- Joins two AAA cells in series at one end of a toy's battery bay.
- It mounts on a plastic end wall 1.5 mm thick. Datum: a line 0.2 mm outside the wall's free edge, height measured along the wall, and the midpoint between the cells.
- Cells: axes 5.8 to each side, at height 6. One presses a plus tip 3.7 across directly on this part. The other presses through a coil spring 4.2 across, which is soldered on.
- Guide ribs on the wall begin at height 1.5, where they stand 18.7 apart. The part's cell face must lie 0.5 mm below their front, 0.375 from the wall's face, both measured near the free edge. Wall and ribs thicken away from that edge, by 0.5° on each side: at height 7 the ribs stand 18.6 apart, and at height 7.5 the wall is 1.64 thick.
- Force: up to 4 N from each cell. Current: 0.11 A running, 0.8 A at stall.
- It is pushed on once, without tools or screws, and must stay when cells are changed.
- 100,000 a year.

Both cells push the plate against the wall, so the only thing left to prevent is that it slides off the edge. The strip is therefore bent into a clip that straddles the wall, with a gap of 1.65 mm for plastic that thickens from 1.5 mm at the edge to 1.64 at the tag's end. A barb on each side edge bites 0.15 mm into the guide ribs. Its sloped side leads in and its square side holds.

The plate is 18.2 mm wide and 9.8 high, which covers the plus tip and the spring's whole circle. On the wall's far side the strip keeps its full width for 2.5 mm, then narrows to a 3 mm tag.

Brass strip 0.3 mm thick springs enough to clip on, solders well, and carries 0.8 A easily at this width. Nickel plating keeps the contact faces from tarnishing. The inside bends have a radius of 0.4 mm, more than the strip's thickness. A progressive die blanks and bends it in one pass.

CAD program (FreeCAD, mm):

```python
"""Bridge contact."""

import math
import FreeCAD as App
import Part
from FreeCAD import Vector

CELL_YS = (13.2, 24.8)
STRIP, STRIP_BEND_R, CONTACT_W, CONTACT_H = 0.3, 0.4, 6.6, 9.8
BARB_Z = (7, 9)
BARB_H = 0.35
TAG_W, TAG_H, TAG_SHOULDER, BRIDGE_W = 3, 7.5, 2.5, CONTACT_W + CELL_YS[1] - CELL_YS[0]
CLIP_GAP = 1.65


def barb_outline():
    """Out from a contact's edge, and up from its root: a step that holds, and a ramp that leads in."""
    return (0, BARB_Z[0]), (BARB_H, BARB_Z[0]), (BARB_H, BARB_Z[0] + 0.4), (0, BARB_Z[1])


width = BRIDGE_W

half, r = CLIP_GAP / 2, STRIP_BEND_R
out, bottom = half + STRIP, -STRIP
bend_x = half - r


def point(x, z):
    return Vector(x, -width / 2, z)


def line(start, end):
    return Part.LineSegment(point(*start), point(*end)).toShape()


def bend(side, radius):
    """A quarter turn between a leg and the base of the strip."""
    d = radius * math.sqrt(0.5)
    return Part.Arc(
        point(side * (bend_x + radius), r),
        point(side * (bend_x + d), r - d),
        point(side * bend_x, r - radius),
    ).toShape()


section = Part.Wire([
    line((out, CONTACT_H), (half, CONTACT_H)),
    line((half, CONTACT_H), (half, r)),
    bend(1, r),
    line((bend_x, 0), (-bend_x, 0)),
    bend(-1, r),
    line((-half, r), (-half, TAG_H)),
    line((-half, TAG_H), (-out, TAG_H)),
    line((-out, TAG_H), (-out, r)),
    bend(-1, r + STRIP),
    line((-bend_x, bottom), (bend_x, bottom)),
    bend(1, r + STRIP),
    line((out, r), (out, CONTACT_H)),
])
strip = Part.Face(section).extrude(Vector(0, width, 0))

for side in (-1, 1):
    y0 = min(side * TAG_W / 2, side * width)
    strip = strip.cut(Part.makeBox(2, width - TAG_W / 2, TAG_H + 1 - TAG_SHOULDER, Vector(-2, y0, TAG_SHOULDER)))
    barb = [Vector(half, side * (width / 2 + y), z) for y, z in barb_outline()]
    barb = Part.Face(Part.makePolygon(barb + barb[:1])).extrude(Vector(STRIP, 0, 0))
    strip = strip.fuse(barb).removeSplitter()

result = strip
Part.show(result)
```
